One deck carries a 3.3 kg slope mower outdoors, five a year; sizes are in mm from its centre, x uphill. On top lie 10 mm square tubes round a 290×305 outline, with M3 bolts at (±140, 0), (0, ±147.5), (±140, ±147.5), (±127, ±147.5) and (−113 and −99, 147.5); M3 also holds two pedestals at (±19.5, ±105 and ±119), which bring 20 N of thrust, the cutter at (±30, ±16), whose bare cord sweeps a 200 mm circle 34 mm under the deck, control box at (70 and 108, ±14), fuse at (−27, −90) and plug at (−66.5 and −37.5, 123). Steering servos of 40×20, which carry the wheels, drop through at (±110, ±130), lugs on 49×10; a 25 mm strap holds a 45×170 battery at (−79, 5), ties hold leads and three speed controllers and a regulator, each 30×58, at (±18, ±55), drive leads pass down near (±84, ±94), and three 3 mm cutter leads at (18, 92).

Everything here is a hole in a flat plate, so I laser-cut it from 3 mm acrylic, which needs no tooling. The tubes round the edge give the stiffness; the plate holds things in place and carries the wheels by the servos' lugs, with (3.3 × 9.81 + 20) / 4 = 13 N at each on the level. Even if all of that hung from the inner lugs, 42 mm from the nearest tube bolt, and only the 28 mm of plate beside the servo's opening took it, from the lead ties' inner slots to the deck's edge without their outer slots, it would see about 13 MPa, against some 70 for acrylic.

Four windows round the controllers and the box would save about 70 g, or 0.2 N at each wheel, but they would lie over the cutter's bare cord: a hand could reach down into it, and stones could fly up. So the plate is closed there, but for a 10 × 10 mm opening at each (±86, ±94) for the drive leads, whose nearest corner is 20 mm outside the cord's circle. The openings' corners have a 2 mm radius, since acrylic cracks from sharp ones. A stone thrown up hard may still break the acrylic, so people keep well away while the cord runs.

Beside the controllers and the leads, the ties have slots of 2.5 × 5 mm, the nearest 2.5 mm from an opening. The battery's strap has two slots, each 27 mm long. The control box's cover is screwed on from below, so four 6.5 mm holes at (67 and 111, −55 and 70) let the screws' heads and the driver through.

The servo openings are 40.6 × 20.6 mm, for 0.3 mm of play all round, and the bolt holes are 3.4 mm. Small slots take the cable ties, and an 11 × 6 mm slot the cutter's leads. Two spare holes lie at (50, ±10).

CAD program (FreeCAD, mm):

```python
"""Deck."""

import FreeCAD as App
import Part
from FreeCAD import Vector

M3_CLEAR = 3.4
CHASSIS_X, CHASSIS_Y = 290, 305
DECK_T = 3
STRIP_Y = 101  # the end strips, on which the servo leads are tied down, begin here
LEAD_X, LEAD_Y, LEAD_OPENING = 86, 94, (10, 10)  # for the drive leads; small and outside the circle of the cutter's bare cord
SPARE_HOLES = [(50, -10), (50, 10)]
TUBE = 10
SIDE_X, END_Y = (CHASSIS_X - TUBE) / 2, (CHASSIS_Y - TUBE) / 2
RAIL_X = 127
SERVO_L, SERVO_W, SERVO_NOSE = 40, 20, 10
SERVO_MID = SERVO_L / 2 - SERVO_NOSE
LUG_PITCH = (49, 10)
SERVO_CUTOUT = (SERVO_L + 0.6, SERVO_W + 0.6)
STEER_X = 120
STEER_Y = 130
PEDESTAL_Y = 124
PEDESTAL_BOLTS = [(x, y) for x in (-19.5, 19.5) for y in (5, 19)]
TRUSS_W = 60
SEAT_BOLT_Y = 16
BATTERY, BATTERY_AT = (45, 170, 33), (-79, 5)
STRAP_T = 3
STRAP_SLOT = (27, 3.6)
TIE_T = 1
TIE_SLOT = (2.5, 5)
ESC = (30, 58, 12)
ESC_X = 18
ESC_Y = 55
ESC_TIE_Y = 64
PHASE_SLOT = (11, 6)  # the cutter's phases pass through the deck
SOCKET_L = 28
SHEATH = (12.6, 14, 23.6)
PLUG_AT = (-52, 144, 116)  # its mating face, over the far end tube, with finger room on both sides
CRADLE_BOLTS = 29
CRADLE_Y = PLUG_AT[1] - SOCKET_L + SHEATH[1] / 2
BUTTON_AT = (-120, 168, 94)
HOLDER_BOLTS = (7, 21)
FUSE_BOLT = (-27, -90)
BOX_AT = (89, 7.5)
BOX_BOLTS = [(x, y - BOX_AT[1]) for x in (-19, 19) for y in (-14, 14)]
BOX_BOSSES, DRIVER_HOLE = (44, 125), 6.5  # the screws of the box's cover go in from below, through the deck
PHASE_WIRE = 3
LEAD_TIE_X = 102
LEAD_TIE = (11, 10.6)
LOOM_TIES_Y = (-56, 50)
STRIP_TIE, FRONT_TIE_AT, REAR_TIE_X = (6, LEAD_TIE[1]), (48, 137), -76  # ties that hold the servo leads on the deck's end strips
CORNERS = {"rear right": (-1, -1), "front right": (1, -1), "front left": (1, 1), "rear left": (-1, 1)}


def grid(width, length):
    return [(i * width / 2, j * length / 2) for i, j in CORNERS.values()]


def arc(x, y, radius, start, end):
    return Part.makeCircle(radius, Vector(x, y, 0), Vector(0, 0, 1), start, end)


def outline(arcs):
    """Face bounded by the arcs, in order, and the straight lines between them."""
    edges = []
    for k, edge in enumerate(arcs):
        edges += [Part.makeLine(arcs[k - 1].Vertexes[-1].Point, edge.Vertexes[0].Point), edge]
    return Part.Face(Part.Wire(edges))


def rounded_rectangle(at, width, length, radius):
    x, y = at
    i, j = width / 2 - radius, length / 2 - radius
    return outline([
        arc(x + i, y + j, radius, 0, 90),
        arc(x - i, y + j, radius, 90, 180),
        arc(x - i, y - j, radius, 180, 270),
        arc(x + i, y - j, radius, 270, 360),
    ])


def slot_along_y(at, length, width):
    x, y = at
    j = (length - width) / 2
    return outline([arc(x, y + j, width / 2, 0, 180), arc(x, y - j, width / 2, 180, 360)])


def disc(at, diameter):
    return Part.Face(Part.Wire(Part.makeCircle(diameter / 2, Vector(at[0], at[1], 0))))


FRAME_BOLTS = [(-SIDE_X, 0), (SIDE_X, 0), (0, -END_Y), (0, END_Y)]
CORNER_BOLTS, POST_BOLTS = grid(2 * SIDE_X, 2 * END_Y), grid(2 * RAIL_X, 2 * END_Y)
SEAT_BOLTS = grid(TRUSS_W, 2 * SEAT_BOLT_Y)
BUTTON_BOLTS = [(BUTTON_AT[0] + x, END_Y) for x in HOLDER_BOLTS]
PLUG_BOLTS = [(PLUG_AT[0] + i * CRADLE_BOLTS / 2, CRADLE_Y) for i in (-1, 1)]
STRIP_TIES = [(x, j * y) for x, y in (FRONT_TIE_AT, (REAR_TIE_X, STRIP_Y + STRIP_TIE[0] / 2)) for j in (-1, 1)]

deck = rounded_rectangle((0, 0), CHASSIS_X, CHASSIS_Y, 1)
openings = [rounded_rectangle(at, *LEAD_OPENING, 2) for at in grid(2 * LEAD_X, 2 * LEAD_Y)]
for x, y in grid(2 * (STEER_X - SERVO_MID), 2 * STEER_Y):
    openings.append(rounded_rectangle((x, y), *SERVO_CUTOUT, 1))
    openings += [disc((x + i, y + j), M3_CLEAR) for i, j in grid(*LUG_PITCH)]
for i in (-1, 1):
    openings.append(slot_along_y((BATTERY_AT[0] + i * (BATTERY[0] + STRAP_T) / 2, BATTERY_AT[1]), *STRAP_SLOT))
openings.append(rounded_rectangle((ESC_X, ESC_Y + ESC[1] / 2 + 3 * PHASE_WIRE - 0.5), *PHASE_SLOT, 2))
tie_x = ESC_X + (ESC[0] + TIE_T) / 2  # the same ties on the outer side of the controllers
for at in grid(2 * tie_x, 2 * ESC_TIE_Y) + [(tie_x, y) for y in LOOM_TIES_Y]:
    openings.append(rounded_rectangle(at, *TIE_SLOT, 0.5))
for y in (-ESC_TIE_Y, ESC_TIE_Y, *LOOM_TIES_Y):  # ties of the speed controllers and the loom
    openings.append(rounded_rectangle((0, y), 2 * ESC_X - ESC[0], TIE_SLOT[1], 0.5))
for at in grid(2 * LEAD_TIE_X, 2 * (STRIP_Y + LEAD_TIE[0]) + TIE_SLOT[0]) + grid(2 * LEAD_TIE_X, 2 * STRIP_Y - TIE_SLOT[0]):
    openings.append(rounded_rectangle(at, *TIE_SLOT[::-1], 0.5))
strip_slots = [(x, y + j * (STRIP_TIE[0] + TIE_SLOT[0]) / 2) for x, y in STRIP_TIES for j in (-1, 1)]
openings += [rounded_rectangle(at, *TIE_SLOT[::-1], 0.5) for at in strip_slots]
pedestal_bolts = [(x, j * (PEDESTAL_Y - y)) for x, y in PEDESTAL_BOLTS for j in (-1, 1)]
box_bolts = [(BOX_AT[0] + x, BOX_AT[1] + y) for x, y in BOX_BOLTS]
openings += [disc((BOX_AT[0] + x, BOX_AT[1] + y), DRIVER_HOLE) for x, y in grid(*BOX_BOSSES)]
for at in (FRAME_BOLTS + CORNER_BOLTS + POST_BOLTS + pedestal_bolts + box_bolts + SEAT_BOLTS + [FUSE_BOLT]
           + BUTTON_BOLTS + PLUG_BOLTS + SPARE_HOLES):
    openings.append(disc(at, M3_CLEAR))

result = deck.cut(openings).extrude(Vector(0, 0, DECK_T))
Part.show(result)
```
